We need the body-side half of a toy robot's left forearm, 100,000 a year. Measure from the elbow axis and the forearm's vertical mid-plane, where the outer half meets yours.

- Upper arm: its flank lies 16.0 mm from the mid-plane at the elbow. A 9.0 mm round stub on the axis reaches 19.5 mm. The forearm bends 0 to 85° forwards round it.
- Gearbox: it fills 11.3 mm of your depth, 11.6 mm to front and rear of the axis, from 9.4 mm above it to 34.5 mm below.
- Hand: its neck, 18 mm wide and 6 mm deep in your half, leaves 55 mm below the axis. A flange behind it, 22 mm wide and 8 mm deep, starts 52.9 mm below.
- Outer half: three 4.4 mm bosses for 2.2 mm tapping screws reach 1.2 mm into yours. One is 16 mm in front of the axis and 19 mm below it, two are 13.5 mm to front and rear and 44 mm below.
- Leads: the gearbox's own run down between it and your wall, midway between front and rear. They need a way 4 mm wide and 2.5 mm deep.

When a child forces the arm, the gearbox puts up to 0.2 N m into the forearm about the elbow. The outside shows. Our moulds have no slides.

The half must bear the elbow, hold the gearbox against 0.2 N m and trap the hand. I mould it in ABS with one sideways pull, so elbow bore and screw wells need no slides.

The cheek stands 16.7 mm out. Only a small boss round the bore comes in to 16.3 mm, which leaves 0.3 mm to the upper arm. The bore is 9.4 mm for the 9.0 mm stub, under a 25 mm round cap. Between the cheeks the front is cut away from about 15 mm below the axis upwards, so that the upper arm can fold in.

Two cross ribs grip the gearbox 24.5 and 31 mm below the axis; at their mean the torque is 0.2 / 0.028 = 7 N. Two short ribs stop its tail. The leads' way through the cross ribs is 4 mm wide at the mid-plane, but draft narrows it to 3.4 mm at its floor, so as drawn it is too narrow. Before the mould is made, it must start 4.6 mm wide, which gives 4.0 mm there. Ribs over about 1.1 mm thick at the 1.8 mm wall, 60% of it, leave sink marks on the face, and draft thickens them on the way there: 1 mm at the mid-plane becomes 1.4 mm. So the gearbox's ribs start 6 mm out from the mid-plane and 0.7 mm thick, which gives 1.0 mm at the wall and still grips the gearbox over 11.3 - 6 = 5.3 mm of its depth. The rib under the front opening starts at the mid-plane, 0.7 mm thick with the same 0.5° draft, which gives 1.1 mm; from 1.2 mm it would reach 1.6 mm. The end wall fits between the hand and its flange. Three screws enter from this side, where they show least.

CAD program (CadQuery, mm):

```python
"""Left forearm inner."""

import math
import cadquery as cq

WALL = 1.8
THIN_RIB, CRADLE_START = 0.7, 6  # draft thickens ribs toward the wall, and over 1.1 there they leave sink marks on the face
DRAFT = 0.02
PIN_DRAFT, LEAST_DRAFT = 0.011, 0.009
FLANK = 0.06
END_DRAFT = 0.025
PLAY = 0.2
FAR = 66
SUNK = 2
SECTIONS = 20
WELL_D = 4.8
TUBE_D = 7.4
WELL_FLOOR = 3
BOSS_D = 4.4
SPIGOT = 1.2
CLEAR_D = 2.5
WRIST = (0, -55)
CASE_NOSE = 9.4
CASE_TAIL = 34.5
CASE_HALF = 11.6
CASE_T = 21.2

ELBOW_BOX_X = 9.9
ELBOW_PIVOT_D = 9
FOREARM = [(WRIST[1], -16.5, 16.5, 15.5, 6, 6, 6, 6), (-47, -19.5, 19.5, 19, 7, 7, 7, 7), (-33, -22.5, 23, 23, 9, 9, 9, 8), (-18, -24, 24, 24.5, 9, 8, 9, 8), (-8, -23, 22.5, 24, 7, 5, 7, 5),
           (2, -19, 18.5, 22.5, 5, 3, 4, 3), (10, -13, 13, 21.5, 3, 2, 3, 2), (14.5, -5, 5, 21, 1.5, 1.5, 1.5, 1.5)]
SOFT, CROWN = 0.55, 0.04
FOREARM_SCREWS = [(-16, -19), (-13.5, -44), (13.5, -44)]
ELBOW_CAP_D, ELBOW_CAP_TOP, CHEEK = 25, 25, 16.7
FOREARM_MOUTH = [(24, 30), (24, 2.4), (16.2, 2.4), (16.2, -5, 6), (9, -16.3, 8), (-2, -16.3, 8), (-45, -13.4), (-45, 30)]
WRIST_HALF = (9, 6)

# Sizes (u, v, h) run along y, z and -x: h is the height over the parting plane.


def rect(u0, u1, v0, v1):
    return [(u0, v0), (u1, v0), (u1, v1), (u0, v1)]


def bar(a, b, width):
    side = (cq.Vector(*b) - cq.Vector(*a)).normalized().cross(cq.Vector(0, 0, width / 2))
    return [(p[0] + k * side.x, p[1] + k * side.y) for p, k in ((a, 1), (b, 1), (b, -1), (a, -1))]


def outline(corners, h, grow=0):
    """A closed wire at height h through corners (u, v, radius), offset outward by grow."""
    spots = [cq.Vector(*c[:2]) for c in corners]
    hand = math.copysign(1, sum(a.cross(b).z for a, b in zip(spots, spots[1:] + spots[:1])))
    bends = []
    for k, spot in enumerate(spots):
        a, b = (spot - spots[k - 1]).normalized(), (spots[(k + 1) % len(spots)] - spot).normalized()
        spot = spot + (a + b).cross(cq.Vector(0, 0, hand)) * (grow / (1 + a.dot(b)))
        bend = [spot]
        if len(corners[k]) > 2:
            r = max(corners[k][2] + grow * math.copysign(1, a.cross(b).z * hand), 0.15)
            half = math.acos(a.dot(b)) / 2
            bend = [spot - a * (r * math.tan(half)), spot + (b - a).normalized() * (r * (1 / math.cos(half) - 1)), spot + b * (r * math.tan(half))]
        bends.append([(p.x, p.y) for p in bend])
    path = cq.Workplane("YZ", origin=(-h, 0, 0)).moveTo(*bends[0][-1])
    for bend in bends[1:] + bends[:1]:
        path = path.lineTo(*bend[0])
        if len(bend) > 1:
            path = path.threePointArc(bend[1], bend[2])
    return path.wire().val()


def pad(corners, h0, h1, grow=0, true_at=None, draft=DRAFT):
    """A drafted extrusion that narrows along the pull; it has the outline's size at true_at."""
    true_at = h0 if true_at is None else true_at
    wires = [outline(corners, h, grow - draft * (h - true_at)) for h in (h0, h1)]
    return cq.Workplane(obj=cq.Solid.makeLoft(wires, True))


def thin_rib(a, b, h0=0.2, width=THIN_RIB):
    return pad(bar(a, b, width), h0, FAR, draft=-LEAST_DRAFT)


def turned(at, *profile):
    """A solid of revolution about the pull through (radius, h)."""
    plane = cq.Plane(origin=(0, *at), xDir=(0, 0.6, 0.8), normal=(0, -0.8, 0.6))
    spots = [(0, profile[0][1]), *profile, (0, profile[-1][1])]
    return cq.Workplane(plane).polyline(spots).close().revolve(360, (0, 0), (0, 1))


def taper(d):
    return PIN_DRAFT if d < 12 else END_DRAFT


def boss(at, d, h0, h1=FAR):
    """A round pocket or boss, d across at h0."""
    return turned(at, (d / 2, h0), (d / 2 + taper(d) * (h1 - h0), h1))


def running(steps):
    totals = [0]
    for step in steps:
        totals.append(totals[-1] + step)
    return totals


def fair(rows, count=160):
    """Many rows on curves that pass through the given ones and never overshoot them."""
    steps = [math.dist(a[:4], b[:4]) for a, b in zip(rows, rows[1:])]
    rates = [[(q - p) / s for p, q in zip(a, b)] for a, b, s in zip(rows, rows[1:], steps)]
    slopes = [rates[0], *([2 * p * q / (p + q) if p * q > 0 else 0 for p, q in zip(a, b)] for a, b in zip(rates, rates[1:])), rates[-1]]
    starts, out = running(steps), []
    for i in range(count):
        run = starts[-1] * i / (count - 1)
        k = min(sum(start <= run for start in starts), len(steps)) - 1
        t, s = (run - starts[k]) / steps[k], steps[k]
        out.append([(1 + 2 * t) * (1 - t) ** 2 * a + t * (1 - t) ** 2 * s * p + t * t * (3 - 2 * t) * b + t * t * (t - 1) * s * q for a, b, p, q in zip(rows[k], rows[k + 1], slopes[k], slopes[k + 1])])
    return out


def row_at(rows, keys, key):
    k = min(max(sum(other <= key for other in keys), 1), len(keys) - 1)
    t = min(max((key - keys[k - 1]) / (keys[k] - keys[k - 1]), 0), 1)
    return [a + (b - a) * t for a, b in zip(rows[k - 1], rows[k])]


def inset_rows(rows, inset):
    """The rows of the surface that lies inset inside these."""
    keys = [r[0] for r in rows]
    first, last = keys[0] + inset, keys[-1] - inset
    out = []
    for key in keys:
        v = first + (last - first) * (key - keys[0]) / (keys[-1] - keys[0])
        near = [(row_at(rows, keys, v + inset * math.sin(t)), inset * math.cos(t)) for t in (k * math.pi / 24 for k in range(-12, 13))]
        u0, u1, h = (sign * min(sign * r[i] - d for r, d in near) for i, sign in ((1, -1), (2, 1), (3, 1)))
        own = row_at(rows, keys, v)
        shrink = [(u1 - u0) / (own[2] - own[1]), h / own[3]] * 2
        out.append([v, u0, u1, h, *(c * min(s, 1 - 0.35 * inset / max(c, 2)) for c, s in zip(own[4:], shrink))])
    return out


def smooth_edge(poles):
    """The uniform cubic B-spline with these poles, drawn through its knots."""
    p = poles
    knots = [p[0], (p[1] * 3 + p[2] * 7 + p[3] * 2) / 12]
    knots += [(p[j] + p[j + 1] * 4 + p[j + 2]) / 6 for j in range(2, len(p) - 4)]
    knots += [(p[-4] * 2 + p[-3] * 7 + p[-2] * 3) / 12, p[-1]]
    tangents = [(p[1] - p[0]) * 3, (p[-1] - p[-2]) * 3]
    return cq.Edge.makeSpline(knots, tangents=tangents, parameters=[float(k) for k in range(len(knots))], scale=False)


def body(inset=0, sunk=SUNK):
    """Half a sculpted body, lofted along v. A row is (v, u0, u1, height, then the width and height of the bevel at u0 and at u1).
    SOFT blends the bevels; CROWN lifts the middle."""
    rows = fair(FOREARM)
    middle, length = (rows[0][0] + rows[-1][0]) / 2, (rows[-1][0] - rows[0][0]) / 2
    rows = inset_rows(rows, inset) if inset else rows
    run = running(math.hypot(b[0] - a[0], max(abs(q - p) for p, q in zip(a[1:4], b[1:4]))) for a, b in zip(rows, rows[1:]))
    sections = []
    for k in range(SECTIONS):
        v, u0, u1, h, a0, b0, a1, b1 = row_at(rows, run, run[-1] * k / (SECTIONS - 1))
        drop = CROWN * (u1 - u0 - a0 - a1)
        corners = [cq.Vector(*c) for c in ((u0 - FLANK * sunk, -sunk), (u0 + FLANK * (h - b0), h - b0), (u0 + a0, h - drop), (u1 - a1, h - drop), (u1 - FLANK * (h - b1), h - b1), (u1 + FLANK * sunk, -sunk))]
        poles = [corners[0]]
        for i in range(1, 5):
            before, after = (corners[i] + (corners[j] - corners[i]) * (SOFT / 2) for j in (i - 1, i + 1))
            poles += [before + cq.Vector(0, drop * SOFT * (i == 3)), corners[i], after + cq.Vector(0, drop * SOFT * (i == 2))]
            if i == 2:
                poles.append(cq.Vector((u0 + a0 + u1 - a1) / 2, h))
        poles.append(corners[-1])
        spots = [cq.Vector(-p.y, p.x, v - END_DRAFT * p.y * (v - middle) / length) for p in poles]
        sections.append(cq.Wire.assembleEdges([smooth_edge(spots), cq.Edge.makeLine(spots[-1], spots[0])]))
    return cq.Workplane(obj=cq.Solid.makeLoft(sections))


def well_hole(at):
    return turned(at, (BOSS_D / 2 + 0.4, -0.5), (BOSS_D / 2 + 0.1, 0.4), (BOSS_D / 2 + 0.1, SPIGOT), (CLEAR_D / 2, SPIGOT), (CLEAR_D / 2, WELL_FLOOR + 0.5))


def cradle(top, stations, stops, start):
    """Ribs that hold a gearbox; top is its height in this half."""
    room = pad(rect(-CASE_HALF, CASE_HALF, -CASE_TAIL, CASE_NOSE), -1, top + 0.1, 0.05, top, PIN_DRAFT)
    lines = [((-CASE_HALF - 2.5, -x), (CASE_HALF + 2.5, -x)) for x in stations]
    lines += [((s, -stations[-1]), (s, -CASE_TAIL - 2.5)) for s in stops]
    return [thin_rib(*line, start).cut(room) for line in lines]


def ring_cap(at, d, top, ring, foot):
    """A round boss with a bevelled rim and a grooved ring in its face."""
    return turned(at, (d / 2 + DRAFT * (top - 3.5 - foot), foot), (d / 2, top - 3.5), (d / 2 - 1.1, top - 1.5), (d / 2 - 3, top - 0.2), (ring / 2 + 1.1, top), (ring / 2 + 0.5, top - 0.8),
                  (ring / 2 - 0.3, top - 0.8), (ring / 2 - 0.9, top))


outside = (
    body()
    .cut(turned((0, 0), (ELBOW_CAP_D / 2 + 0.8, ELBOW_CAP_TOP - 4), (ELBOW_CAP_D / 2 + 4, ELBOW_CAP_TOP + 1)), clean=False)
    .union(ring_cap((0, 0), ELBOW_CAP_D, ELBOW_CAP_TOP, 12, 18), clean=False)
    .cut(cq.Workplane("XY").box(100, 1000, 1000, centered=(False, True, True)), clean=False)
)
for at in FOREARM_SCREWS:
    outside = outside.cut(boss(at, WELL_D, WELL_FLOOR), clean=False)
outside = outside.clean()

room = (
    body(WALL, SUNK - 1)
    .union(pad(FOREARM_MOUTH, -0.6, CHEEK, true_at=CHEEK), clean=False)
    .cut(turned((0, 0), (ELBOW_CAP_D / 2 + 1.6, ELBOW_CAP_TOP - 5.7), (ELBOW_CAP_D / 2 + 6, ELBOW_CAP_TOP + 1)), clean=False)
    .union(turned((0, 0), (ELBOW_CAP_D / 2 - 1.6, 17), (ELBOW_CAP_D / 2 - 1.8, ELBOW_CAP_TOP - 3.7), (ELBOW_CAP_D / 2 - 3.4, ELBOW_CAP_TOP - 2.1)), clean=False)
    .cut(boss((0, 0), ELBOW_PIVOT_D + 3.2, CHEEK - 0.4), clean=False)
)
for rib in cradle(CASE_T - ELBOW_BOX_X, (24.5, 31), (-7, 7), CRADLE_START):
    room = room.cut(rib, clean=False)
room = (
    room.cut(thin_rib((-CASE_HALF - 0.4, -16.5), (-26, -15.6)), clean=False)
    .cut(pad(bar(FOREARM_SCREWS[0], (-15.8, -16.1), 6), 0.3, FAR, draft=-PIN_DRAFT), clean=False)
    .union(pad(rect(-2, 2, -33, -19), -0.5, CASE_T - ELBOW_BOX_X + 2.5), clean=False)
)
for at in FOREARM_SCREWS:
    room = room.cut(boss(at, TUBE_D, 0.1), clean=False).union(well_hole(at), clean=False)
room = (
    room.union(turned((0, 0), (ELBOW_PIVOT_D / 2 + 0.7, CHEEK - 0.5), (ELBOW_PIVOT_D / 2 + PLAY, CHEEK + 0.1), (ELBOW_PIVOT_D / 2 + PLAY - 0.06, ELBOW_CAP_TOP - 2.2)), clean=False)
    .union(pad(rect(WRIST[0] - WRIST_HALF[0], WRIST[0] + WRIST_HALF[0], WRIST[1] - 2, WRIST[1] + 4), -0.4, WRIST_HALF[1] + 0.1, 0.1, 6), clean=False)
)

result = outside.cut(room, clean=False)
```
